Fourteen heads of a disk drive ride on this part, which a coil swings through 34.5°. Datum: pivot axis, arms along +x, z = 0 at the middle of the lowest disk; sizes in mm.

- Seven disks, 0.8 thick, at a pitch of 2.6.
- Head suspensions with 0.15 plates are swaged into 2.5 holes at x 38, on both sides of each disk. Plates must stay 0.3 from the disks.
- Pivot cartridge: 10.98 across; flange 12.6 across, underside at z 15.65.
- Coil: 3 thick, centred on z 10, glued by its two slanted sides at ±32° about −x, from x −11 outward. Magnets lie 0.5 above and below it.
- A 3 mm latch ball sits at (−22.3, −17.0).
- Two rubber stops, 7.6 across and 24 from the pivot, end the swing. Each meets an outer edge of the fork, one with its centre at (−15.1, 18.6), the other at (−15.1, −18.6).
- A chip, 5 × 10, needs a flat facing −y.
- Room: z −2.2 to 17.75.
- Balanced about the pivot; 70 g shock; no loose particles.
- 200,000 a year.

The swinging part must be light and stiff, so it is aluminium A380. It is die-cast as a solid block with its fork. The bore is then reamed and the seven slots are sawn, because die cores 1.7 mm thick and 33 mm long would be too weak. Tumbling and washing remove burrs and loose particles.

A pitch of 2.6 mm leaves eight arms of 0.9 mm and slots of 1.7 mm. Each disk then has 0.45 mm to the arm and 0.3 mm to the plate. 

The arms taper from the 16 mm hub to tips 5.2 mm wide. A window through them takes out mass, so that the coil balances them.

The fork is 3 mm thick, like the coil, and so keeps the same gap to the magnets. One of its two eyes grips the ball in a 2.98 mm hole. A 13 mm counterbore seats the cartridge's flange, which sets the height of the heads.

The model, in FreeCAD:

```python
"""Arm comb. Here the middle of the lowest disk lies at z = 6.7, not at 0."""

from math import acos, atan2, cos, degrees, radians, sin, sqrt, tan
import FreeCAD as App
import Part
from FreeCAD import Vector

HEIGHT = 26.1
DRAFT = 1.5
LEDGE_Z = 23.45
DISKS = 7
DISK_T = 0.8
SPACER_T = 1.8
STACK_Z = 6.3
PITCH = DISK_T + SPACER_T
DISK_MID = [STACK_Z + DISK_T / 2 + i * PITCH for i in range(DISKS)]
ARM_T, ARM_L, ARM_TIP_R, COMB_R, COMB_BORE, SLOT_ROOT, SWAGE_D = 0.9, 38, 2.6, 8, 11, 7.5, 2.5
SLOT_W = PITCH - ARM_T
COMB_Z, COMB_TOP = DISK_MID[0] - SLOT_W / 2 - ARM_T, DISK_MID[-1] + SLOT_W / 2 + ARM_T
COMB_FLAT, COMB_KEEL = 7.5, 5
WINDOW = [(9.3, 4.7), (33.2, 1.55)]  # corners of the window that balances the arms against the coil
COIL_T = 3
COIL_IN = 11
COIL_ANGLE = 32
PRONG_W, PRONG_L, EYE_R = 4, 27.9, 2.6
BALL_HOLE = 2.98
YOKE_Z, YOKE_T, MAGNET_T, GAP = 9.8, 3.4, 1.5, 0.5
YOKE_GAP = 2 * (MAGNET_T + GAP) + COIL_T
COIL_Z = YOKE_Z + YOKE_T + YOKE_GAP / 2
RACE_END = 0.3
RACE_FLANGE = (12.6, 0.8)
RACE_SEAT_D = 13
RACE_SEAT_Z = LEDGE_Z - RACE_END - RACE_FLANGE[1]


def polar(r, angle, centre=(0, 0)):
    return centre[0] + r * cos(radians(angle)), centre[1] + r * sin(radians(angle))


def prong(along, out, side=1):
    """A point measured along and out from the coil's slanted edge."""
    x, y = polar(out, 90 - COIL_ANGLE, polar(along, 180 - COIL_ANGLE))
    return x, side * y


BALL = prong(PRONG_L, EYE_R, -1)


def tapered(corners, start, end, taper):
    """A solid that narrows from start to end. Its corners are arcs: centre, radius, first and last angle."""
    sections = []
    for z in (start, end):
        inset = abs(z - start) * tan(radians(taper))
        arcs = [
            [Vector(*polar(r - inset, angle, centre), z) for angle in (first, (first + last) / 2, last)]
            for centre, r, first, last in corners
        ]
        edges = []
        for arc, following in zip(arcs, arcs[1:] + arcs[:1]):
            edges.append(Part.Arc(*arc).toShape())
            edges.append(Part.LineSegment(arc[2], following[0]).toShape())
        sections.append(Part.Wire(edges))
    return Part.makeLoft(sections, True, True)


def block(end):
    """The hub and the uncut arms from the coil's level to another, which narrow on their way."""
    flank = degrees(acos((COMB_R - ARM_TIP_R) / ARM_L))
    corners = [((0, 0), COMB_R, flank, 360 - flank), ((ARM_L, 0), ARM_TIP_R, -flank, flank)]
    return tapered(corners, COIL_Z, end, DRAFT)


def coil_holder():
    """The two prongs around the coil, each with an eye at its end."""
    eye_start = PRONG_L - sqrt(EYE_R**2 - (PRONG_W - EYE_R) ** 2)
    corner_y = COIL_IN * tan(radians(COIL_ANGLE))
    z = COIL_Z - COIL_T / 2

    def point(along, out, side=1):
        return Vector(*prong(along, out, side), z)

    inside = Part.makePolygon([
        point(PRONG_L, 0),
        Vector(-COIL_IN, corner_y, z),
        Vector(-COIL_IN, -corner_y, z),
        point(PRONG_L, 0, -1),
    ])
    outside = Part.makePolygon([
        point(eye_start, PRONG_W, -1),
        point(3, PRONG_W, -1),
        point(3, PRONG_W),
        point(eye_start, PRONG_W),
    ])
    lower_eye = Part.Arc(
        point(PRONG_L, 0, -1), point(PRONG_L + EYE_R, EYE_R, -1), point(eye_start, PRONG_W, -1)
    ).toShape()
    upper_eye = Part.Arc(
        point(eye_start, PRONG_W), point(PRONG_L + EYE_R, EYE_R), point(PRONG_L, 0)
    ).toShape()
    outline = Part.Wire(inside.Edges + [lower_eye] + outside.Edges + [upper_eye])
    holder = Part.Face(outline).extrude(Vector(0, 0, COIL_T))
    inner_corners = [
        e for e in holder.Edges
        if abs(e.CenterOfMass.x + COIL_IN) < 1e-4 and abs(e.CenterOfMass.y) > 1
    ]
    return holder.makeFillet(2, inner_corners)


comb = block(COMB_Z).fuse([block(COMB_TOP), coil_holder()])

(x1, y1), (x2, y2) = WINDOW
window_r = 1.5
slope = atan2(y1 - y2, x2 - x1)
normal = 90 - degrees(slope)
near_x, far_x = x1 + window_r, x2 - window_r
near_y = y1 - window_r * tan(slope) - window_r / cos(slope)
far_y = y2 + window_r * tan(slope) - window_r / cos(slope)
window = [
    ((near_x, -near_y), window_r, -180, -normal),
    ((far_x, -far_y), window_r, -normal, 0),
    ((far_x, far_y), window_r, 0, normal),
    ((near_x, near_y), window_r, normal, 180),
]
for z in (COMB_Z - COMB_KEEL, COMB_TOP):
    core = tapered(window, z, COIL_Z, 2)
    comb = comb.cut(core)

# seat of the preamplifier
comb = comb.cut(Part.makeBox(10, 2, HEIGHT, Vector(-5, -COMB_FLAT - 2, COMB_Z)))

slots = [
    Part.makeBox(ARM_L, 2 * COMB_R, SLOT_W, Vector(SLOT_ROOT, -COMB_R, z - SLOT_W / 2))
    for z in DISK_MID
]
comb = comb.cut(slots)

for at, d in (((0, 0), COMB_BORE), ((ARM_L, 0), SWAGE_D), (BALL, BALL_HOLE)):
    comb = comb.cut(Part.makeCylinder(d / 2, HEIGHT, Vector(*at, 0)))

# the cartridge's flange sets the height of the heads
comb = comb.cut(Part.makeCylinder(RACE_SEAT_D / 2, HEIGHT, Vector(0, 0, RACE_SEAT_Z)))

result = comb.removeSplitter()
Part.show(result)
```
